The rotor core of a two-pole motor is a stack 21 mm long. This job is the single sheet it is built from. All sizes are about the shaft's centre.

- Magnets surround the core at 23.8 mm diameter. Keep at least 0.3 mm of air on each side.
- Shaft: magnetic steel, straight-knurled to 3.39 mm over the crests. It holds the stack by a press fit against 0.13 N m.
- Winding: five coils of 56 turns of 0.3 mm enamelled wire, each spanning two teeth, laid in from outside. Two coil sides share each slot with a plastic liner about 0.9 mm thick. The commutator has five bars.
- Flux through the core: 0.19 mWb, alternating at 93 Hz at rated speed.
- Sheets must be insulated from one another.
- For 500,000 motors a year.

Alternating flux calls for thin electrical steel: M400-50A, 0.5 mm, with a phosphate coat as insulation. At this number a progressive die is the only sensible route, punching the hole, then the slots, then the disc.

A 23 mm disc leaves 0.4 mm of air. Five slots match the commutator. Teeth are 2.8 mm wide over the 21 mm stack, 58.8 mm² each. With two teeth carrying a pole's flux, that is 1.6 T.

The slots widen outward between parallel-sided teeth, which gives the wire the most room. Their roots have a 2 mm radius and leave a 2.1 mm ring round the hole. That ring would saturate alone, but together with the magnetic shaft it works at about 1.2 T.

A 2 mm slot mouth lets 0.3 mm wire in past the liner, and its inner edges are rounded 0.25 mm. Its outer edges, at the rim, stay sharp, so the winder's guides must lead the wire in clear of them. The 3.3 mm hole is 0.09 mm smaller than the knurl's crests.

The part in CadQuery (millimetres):

```python
"""Lamination."""

from math import radians, sin, tan
import cadquery as cq

KNURL_BLANK_D = 3.3  # the shaft's size before it is knurled, and the core's bore
SLOTS = 5
SLOT_PITCH = 360 / SLOTS
CORE_D = 23
SHEET_T = 0.5
TOOTH_W = 2.8
SLOT_TOP = 11.2
SLOT_ROOF_ANGLE = 68
SLOT_ROOT_R = 2
SLOT_CORNER_R = 1.2
SLOT_MOUTH = 2
TIP_R = 0.25


def rounded(corners, thickness):
    """A plate through corners (x, y) or (x, y, radius)."""
    plate = cq.Workplane("XY").polyline([corner[:2] for corner in corners]).close().extrude(thickness)
    for x, y, radius in (corner for corner in corners if len(corner) == 3):
        plate = plate.edges(cq.selectors.NearestToPointSelector((x, y, thickness / 2))).fillet(radius)
    return plate


def slot_line(inset, mouth):
    """Corners of the winding slot that lies along +X: lip, shoulder, root, shoulder, lip."""
    flank, roof = radians(SLOT_PITCH / 2), radians(SLOT_ROOF_ANGLE)
    root = (TOOTH_W / 2 + inset) / sin(flank)
    ridge = SLOT_TOP - inset / sin(roof)
    y = (ridge - root) / (1 / tan(flank) + 1 / tan(roof))
    x = root + y / tan(flank)
    lip = ridge - mouth / 2 / tan(roof)
    return [(lip, mouth / 2), (x, y, SLOT_CORNER_R - inset), (root, 0, SLOT_ROOT_R - inset), (x, -y, SLOT_CORNER_R - inset), (lip, -mouth / 2)]


def open_slot_corners(inset=0, mouth=SLOT_MOUTH):
    """The slot with its mouth, which runs out past the core's rim."""
    above, *walls, below = slot_line(inset, mouth)
    past = CORE_D / 2 + SHEET_T
    return [*walls, (*below, TIP_R), (past, -mouth / 2, TIP_R), (past, mouth / 2, TIP_R), (*above, TIP_R)]


def star(diameter, bore, slot_corners, thickness):
    """The armature's section: five teeth round the shaft's hole."""
    slot = rounded(slot_corners, thickness)
    body = cq.Workplane("XY").circle(diameter / 2).circle(bore / 2).extrude(thickness)
    for i in range(SLOTS):
        body = body.cut(slot.rotate((0, 0, 0), (0, 0, 1), i * SLOT_PITCH))
    return body


lamination = star(CORE_D, KNURL_BLANK_D, open_slot_corners(), SHEET_T)

result = lamination
```
